A fixed stud carries the bearing of an intermediate gear in a robot's forearm. Datum: the floor of the aluminium gear room.

- Bearing 40 x 65 x 10 with a split inner ring that must be clamped shut; it lies on a 1 mm shim, so from 1 to 11 mm
- The gear's lip turns above the bearing, 58 mm inside
- Cover at 14.5 mm
- Floor: six M6 tapped holes on a 26 mm circle, tightened to 8 N·m; in the middle a slot 14 mm wide and 10.5 mm deep, along the line of the gears
- The stud must slide ±0.25 mm along that slot to set the mesh, and then be fixed
- Radial load 6.2 kN at peak, across the slot
- 1,500 studs a year

Clamping the split ring comes first. The journal, 39.99 mm across, ends 0.3 mm above the floor. So the whole 6 × 8 / (0.2 × 0.006) = 40 kN runs from the 47 mm collar through the ring and shim into the floor.

A 14 mm pilot reaches 10 mm down into the slot. It slides along the line of the gears while the mesh is set. The tooth load acts across the slot, where the pilot's sides back up the friction of the clamped joint.

Only 14.5 mm of height is free, so the screw heads are sunk. Their 11 mm counterbores leave 2 mm between neighbours and 1.5 mm to the journal, over a web about 6 mm thick. With so little metal round the heads I use tempered 42CrMo4. The stud is turned and drilled; pilot, journal and the collar's underside are then ground in one holding, so the gear stays centred and the collar closes the ring evenly. Floor and shim keep the gear square.

CAD program (build123d, mm):

```python
"""Idler stud."""

from collections import namedtuple
from math import acos, cos, degrees, radians, sin, sqrt, tan
from build123d import *

X, Y, Z = (1, 0, 0), (0, 1, 0), (0, 0, 1)
BEARING_SLIP = 0.01
LEAD = 0.6  # lead-in chamfer
DRILL_POINT = 140
PITCH = {3: 0.5, 4: 0.7, 5: 0.8, 6: 1, 8: 1.25, 10: 1.5, 12: 1.75, 16: 2}
CLEAR = {3: 3.4, 4: 4.5, 5: 5.5, 6: 6.6, 8: 9, 10: 11, 12: 13.5, 16: 18}
HEAD = {3: (5.5, 2.5), 4: (7, 3), 5: (8.5, 4), 6: (10, 5), 8: (13, 6), 10: (16, 8), 12: (18, 10), 16: (24, 14)}  # ISO 4762: across, key
KEYWAY = {4: (2.5, 1.8), 5: (3, 2.3), 6: (3.5, 2.8)}  # DIN 6885: depth in the shaft, in the hub
NIP = 0.3  # the journal is shorter than the bearing's inner ring and its shim together by this, so that the screws clamp the ring at any tolerance


def level(z):
    """The plane at height z; sketches on it read (x, y)."""
    return Plane.XY.offset(z)


def toward(way, at=(0, 0, 0), turn=0):
    """The place at a point whose z points that way."""
    across = Vector(Y if abs(way[0]) > 0.7 else X)
    return Plane(at, x_dir=Vector(way).cross(across).cross(Vector(way)), z_dir=way).location * Rot(0, 0, turn)


def polar(radius, angle, centre=(0, 0)):
    return centre[0] + radius * cos(radians(angle)), centre[1] + radius * sin(radians(angle))


def circle_of(radius, count, first=0, centre=(0, 0)):
    return [polar(radius, first + 360 * k / count, centre) for k in range(count)]


def on(plane, points):
    return [tuple(plane.from_local_coords(p)) for p in points]


def belt(circles, grow=0):
    """The outline that runs anticlockwise round circles (u, v, r); a negative r is a hollow."""
    rounds = [(Vector(u, v), r + grow) for u, v, r in circles]
    normals = []
    for (a, ra), (b, rb) in zip(rounds, rounds[1:] + rounds[:1]):
        along, lean = (b - a).normalized(), (ra - rb) / (b - a).length
        normals.append(along * lean + Vector(along.Y, -along.X) * sqrt(1 - lean * lean))
    edges = []
    for k, ((a, ra), (b, rb)) in enumerate(zip(rounds, rounds[1:] + rounds[:1])):
        come, go = normals[k - 1], normals[k]
        edges += [Edge.make_tangent_arc(a + come * ra, Vector(-come.Y, come.X), a + go * ra), Edge.make_line(a + go * ra, b + go * rb)]
    return Face(Wire(edges))


def prism(plane, circles, start, end, grow=0):
    return Solid.extrude(plane(start) * belt(circles, grow), plane(end).origin - plane(start).origin)


def turned(profile, place=Location()):
    """A body of revolution from corners (r, z[, fillet radius])."""
    with BuildPart() as body:
        with BuildSketch(Plane.XZ) as section:
            Polygon(*[p[:2] for p in profile], align=None)
            for r, z, *radius in profile:
                if radius:
                    fillet(section.vertices().sort_by_distance((r, z))[0], radius[0])
        revolve(axis=Axis.Z)
    return body.part.transform_shape(Matrix(place.wrapped.Transformation())) if place != Location() else body.part


def block(x, y, z):
    return Solid.make_box(x[1] - x[0], y[1] - y[0], z[1] - z[0], Plane((x[0], y[0], z[0])))


def stepped(outside, inside=(), edge=LEAD):
    """The corners (r, z) of a turned piece. outside, inside: (diameter, from, to[, a cone's last diameter]) in rising z; proud edges are chamfered."""
    def run(steps, out):
        points, ends = [], [(d, *cone) if cone else (d, d) for d, a, b, *cone in steps]
        for k, ((d, e), (_, a, b, *cone)) in enumerate(zip(ends, steps)):
            drop = [out * (own - ends[n][n < k]) / 2 if 0 <= n < len(steps) else 3 * edge for own, n in ((d, k - 1), (e, k + 1))]
            first, last = (min(edge, (b - a) / 4) if fall > 2 * edge and not cone else 0 for fall in drop)
            points += [(d / 2 - out * first, a), (d / 2, a + first), (e / 2, b - last), (e / 2 - out * last, b)]
        return list(dict.fromkeys(points))
    return run(outside, 1) + (run(inside, -1)[::-1] if inside else [(0, outside[-1][2]), (0, outside[0][1])])


Facing = namedtuple("Facing", "name way x y z")  # the box of stock that comes off
Pocket = namedtuple("Pocket", "name way plane circles floor top")
Ledge = namedtuple("Ledge", "name way plane circles floor top width")  # a flat round an island
Seat = namedtuple("Seat", "name way points d depth lead", defaults=[0])  # points on its floor; with a lead-in it is a fit
Bore = namedtuple("Bore", Seat._fields, defaults=[0])  # finishes a seat that was roughed from the other side
BackFace = namedtuple("BackFace", Pocket._fields)  # a flat under a wall, cut through a hole in its middle
Holes = namedtuple("Holes", "name way points d depth kind through pitch point", defaults=["drill", False, None, DRILL_POINT])  # points at the mouths


def drilling(holes):
    """The drill's diameter, and the depth to which it is full."""
    if holes.kind == "tap":
        pitch = holes.pitch or PITCH[holes.d]
        return holes.d - pitch, holes.depth + 2 * pitch
    return (round(holes.d) - 0.15, holes.depth + 0.6) if holes.kind == "ream" else (holes.d, holes.depth)


def cutters(feature):
    """The solids that a feature takes away."""
    if isinstance(feature, Facing):
        return [block(feature.x, feature.y, feature.z)]
    if isinstance(feature, (Pocket, BackFace)):
        return [prism(*feature[2:6])]
    if isinstance(feature, Ledge):
        return [prism(*feature[2:7]) - prism(*feature[2:6])]
    r, depth = feature.d / 2, feature.depth
    if isinstance(feature, (Seat, Bore)):
        profile = [(0, 0), (r, 0), *([(r, depth - feature.lead)] if feature.lead else []), (r + feature.lead, depth), (0, depth)]
    elif feature.through:
        profile = [(0, -depth), (r, -depth), (r, 0), (0, 0)]
    else:
        (drill, full), tapped = drilling(feature), feature.kind == "tap"
        tip = full + drill / 2 / tan(radians(feature.point / 2))
        profile = [(0, -tip), *([(drill / 2, -full), (drill / 2, -depth)] if tapped else []), (r, -depth if tapped else -full), (r, 0), (0, 0)]
    cutter = turned(profile)
    return [toward(feature.way, point) * cutter for point in feature.points]


def machine(*setups):
    """Cuts the features of each set-up from the part that is being built."""
    for setup in setups:
        for feature in setup:
            add(cutters(feature), mode=Mode.SUBTRACT, clean=False)


FORK_HALF = 42
GEAR_CHEEK = 73
J5_BEARING, J5_SEAL, IDLER_BEARING = (50, 72, 12), (50, 62, 5), (40, 65, 10)
J5_SHOULDER = FORK_HALF + J5_SEAL[2]
J5_GEAR_FLOOR = J5_SHOULDER + J5_BEARING[2]
STUD_PILOT, STUD_SUNK, HUB_SCREWS = 14, 10, circle_of(13, 6, 30)
Round = namedtuple("Round", "outside inside", defaults=[()])  # steps (diameter, from, to)
PRESSURE_ANGLE = 20


def cut_teeth(gear, start=0):
    """Involute gaps; a tooth stands on +x."""
    pitch = gear.module * gear.teeth / 2
    base, root, top = pitch * cos(radians(PRESSURE_ANGLE)), pitch - 1.25 * gear.module, pitch + 1.1 * gear.module

    def flank(r):
        roll = [degrees(tan(a) - a) for a in (acos(min(base / r, 1)), radians(PRESSURE_ANGLE))]
        return polar(r, 90 / gear.teeth + degrees(gear.thin / (2 * pitch)) + roll[0] - roll[1])
    foot = max(base, root)
    curve = [flank(foot + (top - foot) * part) for part in (0, 0.12, 0.35, 0.65, 1)]
    with BuildSketch() as gap:
        with BuildLine():
            ThreePointArc(*curve[:3])
            ThreePointArc(*curve[2:])
            Line(flank(top), (top + gear.module, 0))
            Polyline(*[flank(foot)] * (foot > root), flank(root), (flank(root)[0], 0))
            mirror(about=Plane.XZ)
        make_face()
    cutter = Solid.extrude(gap.face(), (0, 0, gear.width))
    add([Pos(0, 0, start) * Rot(0, 0, 360 * (k + 0.5) / gear.teeth) * cutter for k in range(gear.teeth)], mode=Mode.SUBTRACT)


def cut_keyway(bore, key, start, end):
    add(block((0, bore / 2 + KEYWAY[key][1]), (-key / 2, key / 2), (start, end)), mode=Mode.SUBTRACT)


def turned_piece(shape, *setups, gear=None, start=0, key=0):
    with BuildPart() as piece:
        add(turned(stepped(*shape)))
        if gear:
            cut_teeth(gear, start)
        if key:
            cut_keyway(shape.inside[0][0], key, 0, gear.width)
        machine(*setups)
    return piece.part


def bolt_circle(points, screw, floor, top, bottom=0):
    """Counterbored holes for socket screws, from +z."""
    return [Seat("screw heads", Z, on(level(floor), points), HEAD[screw][0] + 1, top - floor), Holes("screws", Z, on(level(floor), points), CLEAR[screw], floor - bottom, through=True)]


GEAR_STAND = 1  # of J5's gears, off the floor of their room
STUD_COLLAR, STUD_END, STUD_WEB = GEAR_STAND + IDLER_BEARING[2], GEAR_CHEEK - J5_GEAR_FLOOR, 6.5
IDLER_STUD = Round([(STUD_PILOT - BEARING_SLIP, -STUD_SUNK, NIP), (IDLER_BEARING[0] - BEARING_SLIP, NIP, STUD_COLLAR), (47, STUD_COLLAR, STUD_END)])
IDLER_STUD_HOLES = bolt_circle(HUB_SCREWS, 6, STUD_WEB, STUD_END, NIP)

result = turned_piece(IDLER_STUD, IDLER_STUD_HOLES)
```
